- Lower skin of a drone's centre frame, used in rain; 40 a year. Datum: frame centre, x forward, mm.
- Four collars, 110 wide, narrowing to 46 over the last 40. Mouths: (476,±366) heading ±48°; (−437,±360) heading ±126°. M8 at 52, 85, 118 back, ±45 across. Each pulls outward with up to 12.1 kN.
- Walls' outer faces: x=490, x=−455, y=±340. M5: x=±25,±132,±240 on y=±271,±331; y=0,±105,±215 on x=481,247,−247,−446.
- Batteries, 222×284, radius 8, pass at (±121,0); guide tongues and play take 3.5 round each. Guide pegs, 5 mm: (±29,±153),(±213,±153).
- Leg-screw heads within 51 mm circles: (±380,±272).
- M8 supports: (358,−34),(358,−179),(286,45),(286,−194),(329,−78),(329,−107),(329,−136),(329,−165). M5: (286,1),(286,−67). Repeat all ten half-turned.
- More M5: (−415,19),(−415,89),(−415,119),(−415,189),(412,−190),(412,−34),(382,116).
- 12 mm grommet: (272,170).
- A vented box hangs below, |y|<243.

The arms load this skin in its own plane, so a flat sheet does the work. I choose 7075-T6, 2.5 mm thick. Six M8 screws share a collar's 12.1 kN, which gives 12,100 / (6 × 8 × 2.5) = 101 MPa of bearing pressure.

A CNC router mills the outline and every hole in one clamping, and the plate is then anodised. A laser would leave fine cracks in the edges of 7075, and the arms' changing pull could make them grow. With so many hole positions and only 40 plates a year, it helps that the router needs no drilling jig.

Each battery opening is 229 × 291 mm: the battery plus 3.5 mm all round for the guide tongues and play. The bar left between the two openings is 13 mm wide. Holes of 54 mm clear the leg-screw heads.

Two windows of 400 × 60 mm at y = ±200 save weight and let water fall into the vented box. The closed bays in front and behind get a 4 mm drain each.

The part in FreeCAD (millimetres):

```python
"""Bottom plate."""

import FreeCAD as App
import Part
from FreeCAD import Vector

ARM_Z = 1130
WALL_H = 120
PLATE_T = 2.5
FLOOR_Z = ARM_Z - WALL_H / 2
NOSE_X, TAIL_X, SIDE_Y = 490, -455, 340
WALL_SCREW_IN = 9
CROSS_X = 238
INNER_Y = 262
DRAINS, DRAIN_D = ((465, 0), (-430, 0)), 4
SIDE_SCREWS_X, END_SCREWS_Y = (-240, -132, -25, 25, 132, 240), (-215, -105, 0, 105, 215)  # the frame's upper skin has the same holes, close enough that it doesn't buckle between them
FRONT_MOUTH = (476, 366)
FRONT_HEADING = 48
REAR_MOUTH = (-437, 360)
REAR_HEADING = 126
COLLAR_L, COLLAR_W, COLLAR_BEVEL, COLLAR_RUN = 130, 110, 32, 40
COLLAR_SCREWS_X = (-52, -85, -118)
COLLAR_SCREWS_Y = 45
LEG_TOP = (380, 272)
LEG_HEADING = 38
SOCKET_PCD = 40
PACK_L = 222
PACK_W = 284
PACK_X = 121
PACK_R = 8
PACK_PLAY = 1.5
POST_TONGUE = 2
POST_PEG = (92, 153)
POST_PEG_D = 5
RELEASE_DUCT, SMALL_DUCT_D = (272, 170), 12
OUTLET_AT = (286, -49)  # the front contactor's outlet; the rear bay has the same switchgear, turned half round
BAR_PITCH = 29
MINUS_BAR_AT = (72, 15)
BAR_YS = [-BAR_PITCH * k for k in range(6)]  # the feed, four branches and a post
INSULATOR_H = 30
BAR_POST_H = 60
CONTACTOR_PITCH = 32
CONTACTOR_EARS = 68
MAIN_FUSE, BRANCH_FUSE = (62, 89, 25, 6.4, 38, 32), (43, 62, 22, 4.8, 27, 21)  # between holes, overall, a blade's width and thickness, the body's diameter and length
TRAY_FEET = [(412, -190), (412, -34), (382, 116)]
CONVERTERS = ((-415, 154), (-415, 54))
CONVERTER_SCREWS = 35
CLEARANCE = {3: 3.4, 4: 4.5, 5: 5.5, 6: 6.6, 8: 9, 10: 11}


def pierce(plate, points, diameter):
    return plate.cut([Part.makeCylinder(diameter / 2, PLATE_T + 2, Vector(x, y, -1)) for x, y in points])


def pos(x, y, z=0, turn=App.Rotation()):
    return App.Placement(Vector(x, y, z), turn)


def about_z(angle):
    return App.Rotation(Vector(0, 0, 1), angle)


MOUTHS = [pos(x, side * y, turn=about_z(side * heading)) for (x, y), heading in ((FRONT_MOUTH, FRONT_HEADING), (REAR_MOUTH, REAR_HEADING)) for side in (1, -1)]
LEG_PLANS = [pos(i * LEG_TOP[0], j * LEG_TOP[1], turn=about_z(j * (90 - i * (90 - LEG_HEADING)))) for i in (1, -1) for j in (1, -1)]


def spot(place, x=0, y=0, z=0):
    return tuple(round(v, 3) for v in place.multVec(Vector(x, y, z)))


def on_collars(xs, ys, mouths=MOUTHS):
    return [spot(m, x, y)[:2] for m in mouths for x in xs for y in ys]


COLLAR_YS = (-COLLAR_SCREWS_Y, COLLAR_SCREWS_Y)
SIDE_HOLES = [(x, j * (SIDE_Y - WALL_SCREW_IN)) for j in (1, -1) for x in SIDE_SCREWS_X]
INNER_HOLES = [(x, j * (INNER_Y + WALL_SCREW_IN)) for j in (1, -1) for x in SIDE_SCREWS_X]
FRONT_HOLES = [(x, y) for x in (NOSE_X - WALL_SCREW_IN, CROSS_X + WALL_SCREW_IN) for y in END_SCREWS_Y]
REAR_HOLES = [(x, y) for x in (TAIL_X + WALL_SCREW_IN, -CROSS_X - WALL_SCREW_IN) for y in END_SCREWS_Y]
PACK_CORNERS = [pos(x, 0, ARM_Z, turn) for x in (PACK_X, -PACK_X) for turn in (App.Rotation(), App.Rotation(Vector(1, 0, 0), 180), App.Rotation(Vector(0, 1, 0), 180), about_z(180))]
CONTACTORS = [pos(0, 0, turn=about_z(turn)) * pos(*OUTLET_AT, FLOOR_Z) for turn in (0, 180)]
PLUS_BARS, MINUS_BARS = ([place * pos(*at) for place in CONTACTORS] for at in ((0, 0, BAR_POST_H), (*MINUS_BAR_AT, INSULATOR_H)))  # each plus bar starts on its contactor's outlet
INSULATORS = [spot(bar, 0, y)[:2] for bar in MINUS_BARS for y in (BAR_YS[0], BAR_YS[-1])]
BAR_POSTS = [spot(bar, 0, y)[:2] for bar in PLUS_BARS for y in (CONTACTOR_PITCH + MAIN_FUSE[0], BAR_YS[-1])]
FUSE_POSTS = [spot(bar, BRANCH_FUSE[0], y)[:2] for bar in PLUS_BARS for y in BAR_YS[1:-1]]
CONVERTER_HOLES = [(x, y + j * CONVERTER_SCREWS) for x, y in CONVERTERS for j in (1, -1)]
CONTACTOR_SCREWS = [(CONTACTOR_PITCH + j * CONTACTOR_EARS) / 2 for j in (1, -1)]
CONTACTOR_HOLES = [spot(place, 0, y)[:2] for place in CONTACTORS for y in CONTACTOR_SCREWS]


def frame_outline():
    half, tip, lip = COLLAR_W / 2, COLLAR_W / 2 - COLLAR_BEVEL, 2
    body = Part.makeBox(NOSE_X - TAIL_X, 2 * SIDE_Y, PLATE_T, Vector(TAIL_X, -SIDE_Y, 0))
    points = [(-COLLAR_L, -half), (-COLLAR_RUN, -half), (-lip, -tip - lip), (-lip, tip + lip), (-COLLAR_RUN, half), (-COLLAR_L, half)]
    outline = Part.makePolygon([Vector(x, y, 0) for x, y in points + points[:1]])
    collar = Part.Face(outline).extrude(Vector(0, 0, PLATE_T))
    return body.multiFuse([collar.transformed(m.toMatrix()) for m in MOUTHS]).removeSplitter()


def rounded_opening(length, width, radius):
    box = Part.makeBox(length, width, PLATE_T + 2, Vector(-length / 2, -width / 2, -1))
    return box.makeFillet(radius, [e for e in box.Edges if e.BoundBox.ZLength > 1])


def round_pack(grow):
    return rounded_opening(PACK_L + 2 * grow, PACK_W + 2 * grow, PACK_R + grow)


def frame_plate():
    plate = frame_outline()
    pack = round_pack(PACK_PLAY + POST_TONGUE)
    plate = plate.cut([pack.translated(Vector(x, 0, 0)) for x in (PACK_X, -PACK_X)])
    plate = pierce(plate, [spot(corner, *POST_PEG)[:2] for corner in PACK_CORNERS], POST_PEG_D + 0.5)
    plate = pierce(plate, on_collars(COLLAR_SCREWS_X, COLLAR_YS), CLEARANCE[8])
    return pierce(plate, SIDE_HOLES + INNER_HOLES + FRONT_HOLES + REAR_HOLES, CLEARANCE[5] + 0.3)


p = frame_plate()
p = pierce(p, [spot(leg)[:2] for leg in LEG_PLANS], SOCKET_PCD + 14)
p = pierce(p, INSULATORS + BAR_POSTS + FUSE_POSTS, CLEARANCE[8])
p = pierce(p, CONVERTER_HOLES + CONTACTOR_HOLES + TRAY_FEET, CLEARANCE[5])
p = pierce(p, DRAINS, DRAIN_D)
p = pierce(p, [RELEASE_DUCT], SMALL_DUCT_D)
slot = rounded_opening(400, 60, 20)
p = p.cut([slot.translated(Vector(0, y, 0)) for y in (200, -200)])  # lightening, and a drain into the box

result = p
Part.show(result)
```
